- The body of a servo motor's rotor: it carries the magnets, returns their flux and joins two lengths of shaft.
- Datum: front face, z = 0, on the axis; the key side is 90 degrees.
- Shafts of 45.06 mm are shrunk in, from the front to z = 94 and from the rear to z = 96. Each has a 14 x 9 x 40 key, 3.5 proud, centred at z = 66 and 124, both at 90 degrees.
- Magnets: 48 tiles, inner radius 48.8, in four rows of 41.5 mm. Six poles, 60 degrees apart; the rows are offset by -7.5, -2.5, 2.5 and 7.5 degrees from 0.
- Steel pins, 6 x 10, one per row in each gap between poles, must stand 3.5 mm out.
- 110 N m peak, 2,000 rpm, frequent reversing: inertia counts.
- 3,000 a year.

The flux does not alternate in the rotor, so solid steel serves and laminations are not needed. The core is turned from hollow S355 bar, 166 mm long and 97.54 across, which leaves 0.03 mm of glue under the tiles.

One piece bridges both shafts, and one broached keyway clocks them to the poles. The 45 mm bore is ground last, because the 0.06 mm shrink depends on it.

Six lengthwise holes on a 74 mm circle cut the inertia. They lie under the pole middles, where the ring carries least flux round it. They remove about 1.6 kg, or 1.6 x 0.037² = 0.0022 kg m². Four are 16 mm; the two opposite the keyway are 16.5 mm, to balance its empty length.

The 24 pin holes are 6.5 mm deep and 5.97 across, for a press fit. They lie between the poles and so miss the long holes.

CAD program (FreeCAD, mm):

```python
"""Rotor core."""

import math
import FreeCAD as App
import Part
from FreeCAD import Vector

LEAD_IN = 0.5
PIN_FIT = 0.03
GLUE_GAP = 0.06
PIN_D = 6
PIN_L = 10
SHEETS = 332
SHEET_T = 0.5
CORE_L = SHEETS * SHEET_T
STATOR_BORE = 108
SLOTS = 18
SLOT_PITCH = 360 / SLOTS
POLES = 6
TILE_ROWS = 4
TILE_T = 4
ROW_SKEW = SLOT_PITCH / TILE_ROWS  # the rows share out one period of the cogging
TILE_PIN_PROUD = 3.5  # a pin in each gap between poles places the tiles, which their like neighbours push against it
TILE_L = CORE_L / TILE_ROWS
AIR_GAP, BAND_T = 0.8, 0.4
TILE_D = STATOR_BORE - 2 * (AIR_GAP + BAND_T)
ROTOR_D = TILE_D - 2 * TILE_T
LIGHT_HOLE, LIGHT_CIRCLE = 16, 74
COUNTER_HOLE = 16.5  # the two holes opposite the keyway are wider, and balance its empty length
CORE_SEAT_D = 45
DRIVE_KEY = (14, 9, 40, 5.5, 162)
KEY_ROOM = 0.3


def tan(degrees):
    return math.tan(math.radians(degrees))


def polar(radius, degrees):
    return radius * math.cos(math.radians(degrees)), radius * math.sin(math.radians(degrees))


ROTOR_HOLES = [polar(LIGHT_CIRCLE / 2, 360 / POLES * k) for k in range(POLES)]
LIGHT_HOLES, COUNTER_HOLES = ROTOR_HOLES[:-2], ROTOR_HOLES[-2:]


def ring(bore, outside, length):
    return Part.makeCylinder(outside / 2, length).cut(Part.makeCylinder(bore / 2, length))


def blind(diameter, length):
    """A blind hole from z = 0 downward, with the point of the jig's drill."""
    point = diameter / 2 * tan(31)
    hole = Part.makeCylinder(diameter / 2, length, Vector(0, 0, -length))
    return hole.fuse(Part.makeCone(0, diameter / 2, point, Vector(0, 0, -length - point)))


def radial(radius, degrees, z):
    """A placement on a cylinder about the axis, its z outward."""
    return App.Placement(Vector(*polar(radius, degrees), z), App.Rotation(Vector(0, 0, 1), Vector(*polar(1, degrees), 0)))


def bush(bore, outside, length):
    """A turned ring with all four edges chamfered."""
    part = ring(bore, outside, length)
    return part.makeChamfer(LEAD_IN, [e for e in part.Edges if isinstance(e.Curve, Part.Circle)])


def pole_turn(row, pole):
    """The middle of a pole in one row; the rows are staggered against cogging."""
    return 360 / POLES * pole + ROW_SKEW * (row - (TILE_ROWS - 1) / 2)


TILE_PINS = [(pole_turn(row, pole + 0.5), (row + 0.5) * TILE_L) for row in range(TILE_ROWS) for pole in range(POLES)]  # angle, z
TILE_PIN_SUNK = PIN_L - TILE_PIN_PROUD


def hub_keyway(key, bore):
    """How far from the axis a hub's keyway reaches."""
    return bore / 2 + key[1] - key[3] + KEY_ROOM


core = bush(CORE_SEAT_D, ROTOR_D - GLUE_GAP, CORE_L)
cuts = [Part.makeCylinder(LIGHT_HOLE / 2, CORE_L, Vector(x, y, 0)) for x, y in LIGHT_HOLES]
cuts += [Part.makeCylinder(COUNTER_HOLE / 2, CORE_L, Vector(x, y, 0)) for x, y in COUNTER_HOLES]
cuts.append(Part.makeBox(DRIVE_KEY[0], hub_keyway(DRIVE_KEY, CORE_SEAT_D), CORE_L, Vector(-DRIVE_KEY[0] / 2, 0, 0)))
for turn, z in TILE_PINS:
    hole = blind(PIN_D - PIN_FIT, TILE_PIN_SUNK)
    hole.Placement = radial(ROTOR_D / 2, turn, z)
    cuts.append(hole)
core = core.cut(cuts)

result = core
Part.show(result)
```
